The raised trunk of a toy elephant is made as two halves that meet on the middle plane. This is the right half. Datum: centre of the trunk's seat on the face; x ahead, y up, z to the right.

Interfaces:
- The seat is a round recess, 26.3 mm across and 1.2 mm deep, with a floor 2.2 mm thick. A 2.9 mm hole at y = 0, z = 8.3 lets a 2.6 x 8 mm thread-forming screw come through from inside the face. The left half has its own.
- The left half offers a 5.4 mm boss with a 2.2 mm pilot at x = 21, y = -4, ending on the middle plane, for one more such screw.

Loads: a child uses the trunk as a handle. Allow 70 N pulled ahead at its tip, about 23 mm above the seat's centre.

It curls upward and shows a nostril at the end. Quantity: 100,000 a year, pink.

Pulled ahead at the tip, the trunk tries to tip about the lower edge of its seat, 13 mm under the screws. Each of the two root screws then holds 70 × 36/(2 × 13) = 97 N. Less its point and the lead-in, each has 3.3 mm of full thread in the plastic. The shear round the 2.6 mm thread is about 3.6 MPa, so one screw for each half is enough.

I mould the half in ABS with 1.4 mm walls, drawn sideways from the middle plane. The root face and its pilot lie across that draw, so one slide forms both. The pilot sits in a block that is tied to the outer wall.

The cross screw enters from this side through a 5.3 mm well. The tube round the well stands 1 mm past the seam and cups the other half's boss, which lines up the two.

From a root 26 mm across, the trunk thins and turns up. The 4.5 mm nostril lies on the seam, so each half moulds its share without another slide.

The part in CadQuery (millimetres):

```python
"""Trunk right."""

import math
import cadquery as cq

DRAFT = 0.7  # degrees on ribs, bosses and cores
PLAY = 0.3  # on the diameter of the cup, round the other half's boss
SCREW_L = 8
PILOT_D, CLEAR_D, BOSS_D, LEAD_IN = 2.2, 2.9, 5.4, 0.4
WELL_D, WELL_WALL, WELL_FLOOR, CUP_DEPTH = 5.3, 1.15, 1.5, 1
HEAD_WALL = 1.4
TRUNK_R, TRUNK_SCREW_X, TRUNK_SCREW, NOSTRIL_D = 13, 8.3, (21, -4), 4.5
TRUNK_PATH = [(-4, 0), (0, 0), (4, -0.3), (13, -2.3), (22, -4), (30, -0.5), (34, 8), (34, 17), (33, 25)]
TRUNK_GIRTH = [(0, 13.3), (4, TRUNK_R), (12, 11.6), (24, 9.3), (38, 7.7), (49, 6.7), (55, 7.3), (58.5, 6.8), (60, 4), (60.3, 0.5)]


def limb(path, girth, grow=0, count=30):
    """A round limb lofted along a path in XY."""
    spine, side = (cq.Edge.makeSpline([cq.Vector(*p) for p in points]) for points in (path, girth))
    spots = [side.positionAt(k / count) - side.tangentAt(k / count).cross(cq.Vector(0, 0, grow)) for k in range(count + 1)]
    stations = [(min(max(p.x / spine.Length(), 0), 1), p.y) for p in spots if p.y > 0.3]
    sections = []
    for t, r in stations:
        plane = cq.Plane(spine.positionAt(t), (0, 0, -1), spine.tangentAt(t))
        sections.append(cq.Workplane(plane).circle(r).val())
    return cq.Workplane(obj=cq.Solid.makeLoft(sections))


def slope(run, draft=DRAFT):
    return abs(run) * math.tan(math.radians(draft))


def post(x, y, d, tip, root, draft=DRAFT):
    """A round boss or core along Z, d across at its tip and drafted toward its root."""
    cone = cq.Solid.makeCone(
        d / 2, d / 2 + slope(root - tip, draft), abs(root - tip), cq.Vector(x, y, tip), cq.Vector(0, 0, root - tip)
    )
    return cq.Workplane(obj=cone)


def rib(x0, x1, y0, y1, tip, root):
    """A rib or core along Z, of these sizes at its tip and drafted toward its root."""
    g = slope(root - tip)
    return (
        cq.Workplane("XY", origin=((x0 + x1) / 2, (y0 + y1) / 2, tip))
        .rect(x1 - x0, y1 - y0)
        .workplane(offset=root - tip)
        .rect(x1 - x0 + 2 * g, y1 - y0 + 2 * g)
        .loft(ruled=True)
    )


def past_seam(size=400):
    """All that lies beyond a shell's seam; the hollow takes a larger one than the outside."""
    return cq.Workplane("XY", origin=(0, 0, -size / 8)).box(size, size, size / 8, centered=(True, True, False))


def well(x, y, meets, top):
    """Screw well and clearance hole, over a boss that ends at Z = meets."""
    clearance = cq.Workplane("XY", origin=(x, y, meets - WELL_FLOOR / 2)).circle(CLEAR_D / 2).extrude(2 * WELL_FLOOR)
    return post(x, y, WELL_D, meets + WELL_FLOOR, top).union(clearance)


def well_tube(x, y, meets, top):
    """The tube round a screw well, with a cup that centres the boss."""
    cup = post(x, y, BOSS_D + PLAY, meets, meets - 2 * CUP_DEPTH, 8)
    return post(x, y, WELL_D + 2 * WELL_WALL, meets - CUP_DEPTH, top).cut(cup)


def trunk_pilot(d=PILOT_D):
    """A cored hole along X, d across at its mouth, with lead-in and draft."""
    depth = SCREW_L - 0.5
    corners = [(0, 0), (0, d / 2 + LEAD_IN), (LEAD_IN, d / 2), (depth, d / 2 - slope(depth - LEAD_IN)), (depth, 0)]
    return (
        cq.Workplane("XY", origin=(0, 0, TRUNK_SCREW_X))
        .polyline(corners)
        .close()
        .revolve(360, (0, 0, 0), (1, 0, 0))
    )


def trunk_outside():
    return (
        limb(TRUNK_PATH, TRUNK_GIRTH, count=40)
        .intersect(cq.Workplane("XY").box(100, 100, 100, centered=(False, True, True)))
        .union(past_seam())
        .cut(trunk_pilot())
        .cut(well(*TRUNK_SCREW, 0, TRUNK_R))
    )


def trunk_hollow():
    nostril = (
        cq.Workplane("XZ", origin=(0, TRUNK_PATH[-1][1] - 7, 0))
        .moveTo(TRUNK_PATH[-1][0] + 0.2, 0)
        .circle(NOSTRIL_D / 2)
        .extrude(-10)
    )
    return (
        limb(TRUNK_PATH, TRUNK_GIRTH, -HEAD_WALL, 40)
        .union(past_seam(420))
        .union(nostril)
        .cut(rib(-1, SCREW_L + 0.8, -BOSS_D / 2, BOSS_D / 2, TRUNK_SCREW_X - BOSS_D / 2, TRUNK_R + 1))  # root boss
        .cut(well_tube(*TRUNK_SCREW, 0, TRUNK_R))
    )


result = trunk_outside().cut(trunk_hollow())
```
